A servo between the temples nods our robot's face mask. On each side a link runs from the servo to the mask, and one drawing must serve both sides.

Take the centre of the servo's disc as datum, on its outer face. The disc is 20 mm across, with a 6 mm pilot 1.2 mm high and four M3 threads on a 14 mm circle. The mask has a pocket in each temple, 20.3 mm wide, whose front wall is 38 mm ahead of the axis and whose floor is 36 mm outward from the disc. The pocket is 5 mm deep, and the mask slides on from the front. Through the pocket's floor runs a 2.6 mm hole for a 2.2 mm tapping screw, 31 mm ahead of the axis and level with it, with 4.5 mm of wall under the screw's head. The neck housing's top lies 27 mm below the axis.

At stall the servo gives 4.9 N m, and one link may have to carry all of it. Indoor use, 60 a year.

The link is a flat foot on the servo's disc with a post standing out to the temple. The foot is 8.5 mm thick and 26 mm across, so it stays clear of the neck housing. Four 3.1 mm holes, drilled in a jig, fit the M3 screws closely. The screws are 12 mm long, which leaves 3.5 mm in the disc's threads.

The post is 20 mm wide to fill the pocket, 14 mm deep and 36 mm high. Its middle lies 31 mm from the axis, so stall torque pushes it with 4,900 / 31 = 158 N. That force acts about 25 mm above the foot: 158 × 25 / 933 mm³ = 4.2 MPa at the root.

I print it in PLA, post up and without supports. The weak place is the foot between disc and post, which the same force twists from 29 mm above its middle: 158 × 29 / (0.25 × 20 × 8.5²) = 13 MPa. Printed PLA bears about 30 MPa in shear. A foot of 4.5 mm, with M3 screws 8 mm long, would see 4,900 / (0.28 × 20 × 4.5²) = 43 MPa and break at stall. One tapping screw through the temple keeps the mask on.

The model, in CadQuery:

```python
"""Head link."""

import cadquery as cq

GAP = 0.4  # on the diameter of a screw's clearance hole
LEAD_IN = 0.5
COVER_SCREW_D, COVER_SCREW_LENGTH = 2.2, 9.5
HEAD_LINK_GRIP = 8.5  # the post twists the foot, which at 4.5 would break at stall
HORN_HOLE = 3.1  # drilled in a jig: the horn screws drive by their shanks, not by friction
HORN_FACE = 20
HORN_CIRCLE = 14
HORN_PILOT = 6
HEAD_LINK_R, TEMPLE_POST, TEMPLE_Z, TEMPLE_SEAT = 13, ((-10, 10), (24, 38)), 56, 60.5

post_x, post_y = TEMPLE_POST
width = post_x[1] - post_x[0]
post_centre = sum(post_y) / 2


def screw_hole(d, length, grip):
    """A clearance hole through the grip, and a pilot for a tapping screw, down from the seat."""
    clear, pilot = (d + GAP) / 2, round(0.78 * d, 1) / 2
    return (
        cq.Workplane("XZ")
        .polyline([
            (0, 0),
            (clear, 0),
            (clear, -grip - LEAD_IN / 2),
            (pilot, -grip - LEAD_IN),
            (pilot, -length - 1),
            (0, -length - 1),
        ])
        .close()
        .revolve(360, (0, 0, 0), (0, 1, 0))
    )


foot = (
    cq.Workplane("XY")
    .circle(HEAD_LINK_R)
    .extrude(HEAD_LINK_GRIP)
    .union(
        cq.Workplane("XY")
        .center(0, post_centre / 2)
        .rect(width, post_centre)
        .extrude(HEAD_LINK_GRIP)
    )
)

post = (
    cq.Workplane("XY")
    .center(0, post_centre)
    .rect(width, post_y[1] - post_y[0])
    .extrude(TEMPLE_Z - HORN_FACE)
    .edges("|Z")
    .fillet(2)
    .faces(">Z")
    .edges()
    .chamfer(LEAD_IN)
)

horn_pilot = cq.Workplane("XY").circle((HORN_PILOT + 0.2) / 2).extrude(HEAD_LINK_GRIP)
horn_holes = (
    cq.Workplane("XY")
    .polarArray(HORN_CIRCLE / 2, 45, 360, 4)
    .circle(HORN_HOLE / 2)
    .extrude(HEAD_LINK_GRIP)
)
cover_hole = screw_hole(COVER_SCREW_D, COVER_SCREW_LENGTH, TEMPLE_SEAT - TEMPLE_Z).translate(
    (0, post_centre, TEMPLE_SEAT - HORN_FACE)
)

result = foot.union(post).cut(horn_pilot).cut(horn_holes).cut(cover_hole)
```
